Cold oil should bypass a compressor's cooler, and hot oil should go through it. A sliding valve, pushed by a wax element, makes the change. Positions are along its bore, from the sleeve's cold end position.

- Bore 32 mm; the end stop allows 17 mm of travel beyond a 60 mm length.
- Two 12 mm side ports: uncooled oil at 24, cooled oil at 48.
- Cold: first port open, second shut. After 13 mm: the reverse, and still so at 17.
- Both streams must mix before they reach the wax, then leave at the far end.
- Wax element: M10 x 1, collar 13 mm across facing the near end at 48; its bulb points to the far end. A fixed 10 mm stem enters from the near end.
- Return spring 26.5 mm outside, 64 to 110 N, bears at 54.
- About 42 l/min, 110 °C at most. Quantity: 3,000 a year.

One waist does the switching. It runs from 18 to 41 mm, so when cold it opens the first port fully (18 to 30) and stops 1 mm short of the second (42 to 54). After 13 mm it spans 31 to 54, and the picture is reversed. The land behind still covers the first port at 17 mm.

Oil enters the waist, 25 mm across, and passes six 8 mm windows into a 22 mm bore, where both streams mix. A 6 mm web at 48 holds the wax element's thread. Eight 5 mm holes round it let the oil through to the bulb. They reach 24 mm across and the spring is 22.1 mm inside, so its end coil covers their outer edges: about 134 of their 157 mm² stay free, against 113 for one port. Beyond the web a 27.5 mm cup centres the spring.

The outside is 31.94 mm, 0.06 under the bore: free to slide, with little leakage. Brass slides well on iron and cuts quickly. Outside, waist, bore and thread are turned in one holding, and the holes are drilled in a jig.

The model, in CadQuery:

```python
"""Thermostat sleeve."""

import cadquery as cq

M10F = (10, 1)
DRILL_POINT = 0.3  # of its diameter
FINE_EDGE = 0.3
PILOT_PLAY = 1
THERMO_D = 32
THERMO_Y = -140
THERMO_L = 60
THERMO_STROKE = 13
THERMO_WEB, THERMO_WEB_T, THERMO_FLOOR_Y, THERMO_HOLES = 48, 6, -19, (19, 5, 8)
THERMO_PLAY = 0.06
BYPASS_Y = -116
COOLED_Y = -92
THERMO_PORT_D = 12
THERMO_WAIST = (25, BYPASS_Y - THERMO_PORT_D / 2 - THERMO_Y, COOLED_Y + THERMO_PORT_D / 2 - THERMO_STROKE - THERMO_Y)  # root, from, to
THERMO_BORE, THERMO_WINDOWS = 22, (8, 6)  # the windows: diameter, count
THERMO_SPRING = (2.2, 26.5, 6, 90, THERMO_FLOOR_Y - THERMO_Y - THERMO_WEB - THERMO_WEB_T)


def barrel(d, low, high):
    """A round step about z."""
    return cq.Workplane("XY", origin=(0, 0, low)).circle(d / 2).extrude(high - low)


def thermostat_holes():
    """The windows in the sleeve's waist, and the holes round the wax in its web."""
    (root, start, end), (window, windows), (circle, hole, count) = THERMO_WAIST, THERMO_WINDOWS, THERMO_HOLES
    port = cq.Workplane("YZ", origin=(0, 0, (start + end) / 2)).circle(window / 2).extrude(root / 2)
    ports = cq.Workplane("XY")
    for k in range(windows):
        ports = ports.union(port.rotate((0, 0, 0), (0, 0, 1), 360 * k / windows))

    depth = THERMO_WEB_T + 2
    drill = (
        cq.Workplane("XZ")
        .polyline([(0, 0), (hole / 2, 0), (hole / 2, -depth), (0, -depth - DRILL_POINT * hole)])  # a drill leaves its point
        .close()
        .revolve(360, (0, 0, 0), (0, 1, 0))
        .val()
    )
    drilled = (
        cq.Workplane("XY", origin=(0, 0, THERMO_WEB + THERMO_WEB_T))
        .polarArray(circle / 2, 0, 360, count)
        .eachpoint(lambda loc: drill.moved(loc))
    )
    return ports, drilled


def thermostat_blank():
    d = THERMO_D - THERMO_PLAY
    root, start, end = THERMO_WAIST
    waist = cq.Workplane("XY", origin=(0, 0, start)).circle(THERMO_D).circle(root / 2).extrude(end - start)
    return (
        barrel(d, 0, THERMO_L)
        .faces("<Z or >Z")
        .edges()
        .chamfer(FINE_EDGE)
        .cut(waist)
        .cut(barrel(THERMO_BORE, 0, THERMO_WEB))
        .cut(barrel(M10F[0], THERMO_WEB, THERMO_WEB + THERMO_WEB_T))
        .cut(barrel(THERMO_SPRING[1] + PILOT_PLAY, THERMO_WEB + THERMO_WEB_T, THERMO_L))
    )


sleeve = thermostat_blank()
for holes in thermostat_holes():
    sleeve = sleeve.cut(holes)

result = sleeve
```
